At the top of a humanoid robot's upper arm, this housing holds the drive that twists the arm about its length. Its top face and the twist axis are the datum: a hollow 20 mm spindle runs in two 20 × 32 × 7 bearings with a 10 mm ring between them, its 52 mm gear wheel turns 1 mm above the face, and a 32 mm gearmotor stands parallel, 37.5 mm behind, with its face 13 mm down, a 16 mm pilot, four M3 threads on a 26 mm circle, and an 18 mm pinion hub that reaches 6 mm below the top face. Two side plates, 80 mm apart, fasten with M4 screws 12 mm down, 14 behind and 18 in front of the axis, an encoder head needs an M3 thread in the underside 23.3 mm to one side, the joint sees 15.2 N m of twist and 15 N m of tilting, and two are needed a year.

Gear centres and bearing seats have to agree, so both come out of one block of 6061, milled from above and below in two set-ups; on a three-axis mill the M4 threads in its two sides take one more each. It is 24 mm thick, which is the two bearings and the ring between them.

I bore the bearing seat straight through at 31.99 mm instead of leaving a shoulder in the middle. Both seats are then one bore and can't be out of line, and the separate ring, bonded in, does the shoulder's work. The bearing centres are 17 mm apart, so the tilting puts 15 / 0.017 = 880 N on each, which this size bears.

The motor hangs on a 6 mm shelf between two slots that open to the back: one for pinion hub and screw heads above, one for the motor below. A 5 mm wall stays between bearing bore and motor slot. The block is 80 mm wide at the spindle to meet the plates, and tapers toward the back, beside the motor, where nothing needs the width.

CAD program (CadQuery, mm):

```python
"""Twist housing."""

import cadquery as cq

PITCH = {3: 0.5, 4: 0.7}
CLEARANCE = {3: 3.4}
SUNK_HEAD = 2.24  # ISO 10642, times d
LEAD_IN = 0.5
FIT = 0.01
SIDES = (1, -1)


def tapped(d, depth):
    """A blind thread below z = 0, with its tap drill running on."""
    core, floor = (d - PITCH[d]) / 2, depth + 3 * PITCH[d]
    return (
        cq.Workplane("XZ")
        .polyline([(0, 0), (d / 2, 0), (d / 2, -depth), (core, -depth), (core, -floor), (0, -floor - 0.6 * core)])
        .close()
        .revolve(360, (0, 0, 0), (0, 1, 0))
    )


BEARING = (20, 32, 7)  # 6804
MOTOR = dict(pilot=16, circle=26, screw=3, body=32)  # 40 W
READER_HOLE = 6
READER_GAP = 0.8
UPPER_ARM_HALF = 40
SPUR = dict(module=1, teeth=(25, 50), thick=24, step=7, shelf=6, ring=33)

CENTRES = SPUR["module"] * sum(SPUR["teeth"]) / 2
MOTOR_FACE = -SPUR["step"] - SPUR["shelf"]


def slot(r, z0, z1):
    """A slot around the gearmotor's axis that opens toward +x."""
    return (
        cq.Workplane("XY", origin=(CENTRES, 0, z0))
        .moveTo(60, -r)
        .lineTo(0, -r)
        .threePointArc((-r, 0), (0, r))
        .lineTo(60, r)
        .close()
        .extrude(z1 - z0)
    )


# The block with its bearing bore
housing = (
    cq.Workplane("XY")
    .polyline([
        (56, 22), (26, UPPER_ARM_HALF), (-25, UPPER_ARM_HALF),
        (-25, -UPPER_ARM_HALF), (26, -UPPER_ARM_HALF), (56, -22),
    ])
    .close()
    .extrude(-SPUR["thick"])
    .cut(cq.Workplane("XY").circle((BEARING[1] - FIT) / 2).extrude(-SPUR["thick"]))
    .edges("%CIRCLE")
    .chamfer(LEAD_IN)
    .edges("|Z and >X")
    .fillet(8)
)

# The gearmotor's seat between two slots
housing = (
    housing
    .cut(slot(MOTOR["circle"] / 2 + 5.2, -SPUR["step"], 0))
    .cut(slot(MOTOR["body"] / 2 + 0.5, -SPUR["thick"], MOTOR_FACE))
)
web = cq.Workplane("XY", origin=(CENTRES, 0, -SPUR["step"]))
housing = (
    housing
    .copyWorkplane(web)
    .hole(MOTOR["pilot"], SPUR["shelf"])
    .edges(cq.selectors.NearestToPointSelector((CENTRES, 0, MOTOR_FACE)))
    .chamfer(LEAD_IN)
    .copyWorkplane(web)
    .polarArray(MOTOR["circle"] / 2, 45, 360, 4)
    .cskHole(CLEARANCE[MOTOR["screw"]], SUNK_HEAD * MOTOR["screw"], 90, SPUR["shelf"])
)

# The read head's thread
housing = housing.cut(
    tapped(3, 7)
    .rotate((0, 0, 0), (1, 0, 0), 180)
    .translate((0, SPUR["ring"] / 2 + READER_GAP + READER_HOLE, -SPUR["thick"]))
)

# The threads in both sides
for s in SIDES:
    for x in (-18, 14):
        housing = housing.cut(
            tapped(4, 9)
            .rotate((0, 0, 0), (1, 0, 0), -90 * s)
            .translate((x, s * UPPER_ARM_HALF, -12))
        )

result = housing
```
